A short shaft in a robot's wrist takes drive from a belt pulley to a mitre gear. Measure along it from the point where the two gears' axes cross, in mm.

- Gear: bore 10, its back at 23, with a 0.5 shim behind it; key 3 x 3 x 8. An M4 set screw in its hub keeps it on the shaft; it bears on the seat at 19.5, a quarter turn from the key. Nothing may come nearer than 7 to the crossing point.
- Two ball bearings 12 x 24 x 6, from 26 to 32 and from 49 to 55. They go on from the pulley's end, with a loose sleeve between them and another from 55 to 59.
- Pulley: bore 12, from 59 to 72; key 4 x 4 x 10. An M5 x 12 screw through a 2 mm disc holds it and clamps the row of parts.

Torque reaches 2 N m and reverses constantly, at up to 4,600 rpm. The gear end runs in grease. 400 a year.

Everything is round and lies in a row, so this is a turned part with two milled keyways. The load reverses and the keyways cut into small diameters, so I choose 42CrMo4.

A 15 mm collar from 23.5 to 26 is the one fixed shoulder. The shim and gear bear on one side, and the bearings, sleeves and pulley are clamped against the other.

The bearing length is 12.01 mm, a light press. Beyond 55 the shaft drops to 11.97, so the bearings slide easily over the pulley's seat and the pulley comes off by hand. The gear's seat is 9.97 mm and ends at 11.

Its keyway is 1.8 mm deep and leaves a core of 8.2 mm: 16 × 2,000 / (π × 8.2³) = 18 MPa in shear, which is low for this steel.

The shaft stops at 71, 1 mm inside the pulley's face, so the M5 screw clamps the pulley and not the shaft. Both keyways lie on the same side.

CAD program (build123d, mm):

```python
"""Mitre shaft."""

import math
from dataclasses import dataclass
from build123d import *

LEAD_IN = 0.5
PLAY = 0.03
TIGHT = 0.02  # of a bearing ring in its bore; half of it on a shaft
PIPE_THREAD = 9.73  # ISO 7, 1/8 inch; not used on this shaft
PITCH = {3: 0.5, 4: 0.7, 5: 0.8, 6: 1, 8: 1.25, PIPE_THREAD: 0.907, 10: 1.5, 12: 1.75, 14: 2, 16: 1.5, 20: 1.5, 22: 1}
TAP_DRILL = {3: 2.5, 4: 3.3, 5: 4.2, 6: 5, 8: 6.8, PIPE_THREAD: 8.6, 10: 8.5, 12: 10.2, 20: 18.5}
KEY = {10: (3, 1.2, 1.4), 12: (4, 1.5, 1.8), 14: (5, 2, 2.3), 19: (6, 2.5, 2.8), 22: (6, 2.5, 2.8)}  # DIN 6885 by shaft: width, height over the shaft, depth in the hub
POINT = math.tan(math.radians(31))  # height of a 118 degree drill point per radius


def up(z, x=0, y=0):
    return Plane((x, y, z), (1, 0, 0), (0, 0, 1))


def rear(x, y=0, z=0):
    return Plane((x, y, z), (0, 1, 0), (1, 0, 0))


def polar(radius, angle):
    return radius * math.cos(math.radians(angle)), radius * math.sin(math.radians(angle))


def outline(circles, grow=0):
    """The sketch that a band takes anticlockwise round circles (x, y, r); a negative r is a hollow."""
    circles = [(Vector(x, y), r + grow) for x, y, r in circles]
    pairs = list(zip(circles, circles[1:] + circles[:1]))
    normals = [math.degrees(math.atan2((b - a).Y, (b - a).X) - math.acos((ra - rb) / (b - a).length)) for (a, ra), (b, rb) in pairs]
    edges = []
    for k, ((a, ra), (b, rb)) in enumerate(pairs):
        came, goes = normals[k - 1], normals[k]
        sweep = (goes - came) % 360 if ra > 0 else -((came - goes) % 360)
        if ra:
            edges.append(Edge.make_three_point_arc(*(a + polar(ra, came + sweep * t) for t in (0, 0.5, 1))))
        edges.append(Edge.make_line(a + polar(ra, goes), b + polar(rb, goes)))
    return Face(Wire(edges))


def profile(points):
    """A half section through (r, z) or (r, z, corner radius), to be revolved about Z."""
    face = Face(Wire.make_polygon([(p[0], p[1]) for p in points]))
    for r, z, radius in (p for p in points if len(p) > 2):
        face = face.fillet_2d(radius, [min(face.vertices(), key=lambda v: math.hypot(v.X - r, v.Y - z))])
    return Plane.XZ * face


def spun(points, plane=Plane.XY):
    return plane * Solid.revolve(profile(points), 360, Axis.Z)


@dataclass(frozen=True)
class Holes:
    """Like holes under a plane. depth is how far the drill's full diameter reaches; tap and thread are the thread's size and depth."""
    on: Plane
    spots: tuple
    d: float
    depth: float
    tap: int = 0
    thread: float = 0
    flat: bool = False
    above: float = 0  # metal that stands over the plane

    def solids(self):
        mouth = [(self.tap / 2, self.above), (self.tap / 2, -self.thread), (self.d / 2, -self.thread)] if self.tap else [(self.d / 2, self.above)]
        tip = self.depth + (0 if self.flat else POINT * self.d / 2)
        hole = spun([(0, self.above), *mouth, (self.d / 2, -self.depth), (0, -tip)])
        return [hole.moved(self.on.location * Pos(*spot)) for spot in self.spots]


def tapped(on, spots, d, thread, above=0):
    return Holes(on, spots, TAP_DRILL[d], thread + 2 * PITCH[d], d, thread, above=above)


def drill(*patterns):
    for holes in patterns:
        add(holes.solids(), mode=Mode.SUBTRACT)


def key_sketch(shaft, z0, z1):
    """The round-ended outline of a key, seen from the shaft's +x side."""
    r = KEY[shaft][0] / 2
    return outline([(0, z0 + r, r), (0, z1 - r, r)])


MITRE_BACK = 23
MITRE_BORE = 10
MITRE_KEY = (13, 21)
PULLEY_KEY = (60, 70)
MITRE_SHIM = (16, MITRE_BORE, 0.5)  # DIN 988, picked to set the mesh
MITRE_SHOULDER = MITRE_BACK + MITRE_SHIM[2]
SHAFT_D, SHAFT_COLLAR, SHAFT_BEARING, SHAFT_BEARINGS_AT = 12, 15, (12, 24, 6), (26, 49)  # 6901
CIRCLIP_AT = SHAFT_BEARINGS_AT[1] + SHAFT_BEARING[2]
PULLEY_END = 72


def shaft_section():
    """(r, z) of the mitre shaft from its pulley end."""
    r, slip, small, end, c = (SHAFT_D + TIGHT / 2) / 2, (SHAFT_D - PLAY) / 2, (MITRE_BORE - PLAY) / 2, PULLEY_END - 1, LEAD_IN
    return [(slip - c, end), (slip, end - c), (slip, CIRCLIP_AT), (r, CIRCLIP_AT - c), (r, SHAFT_BEARINGS_AT[0]), (SHAFT_COLLAR / 2, SHAFT_BEARINGS_AT[0]),
            (SHAFT_COLLAR / 2, MITRE_SHOULDER), (small, MITRE_SHOULDER), (small, MITRE_KEY[0] - 2 + c), (small - c, MITRE_KEY[0] - 2)]


SHAFT_END_HOLE = tapped(up(PULLEY_END - 1), ((0, 0),), 5, 11)
SHAFT_KEYS = ((MITRE_BORE, MITRE_KEY), (SHAFT_D, PULLEY_KEY))


def key_floor(shaft):
    width, high, _ = KEY[shaft]
    return shaft / 2 + high - width


section = shaft_section()
with BuildPart() as shaft:
    revolve(profile([(0, section[0][1]), *section, (0, section[-1][1])]))
    for d, span in SHAFT_KEYS:
        extrude(rear(key_floor(d)) * key_sketch(d, *span), d, mode=Mode.SUBTRACT)
    drill(SHAFT_END_HOLE)

result = shaft.part
```
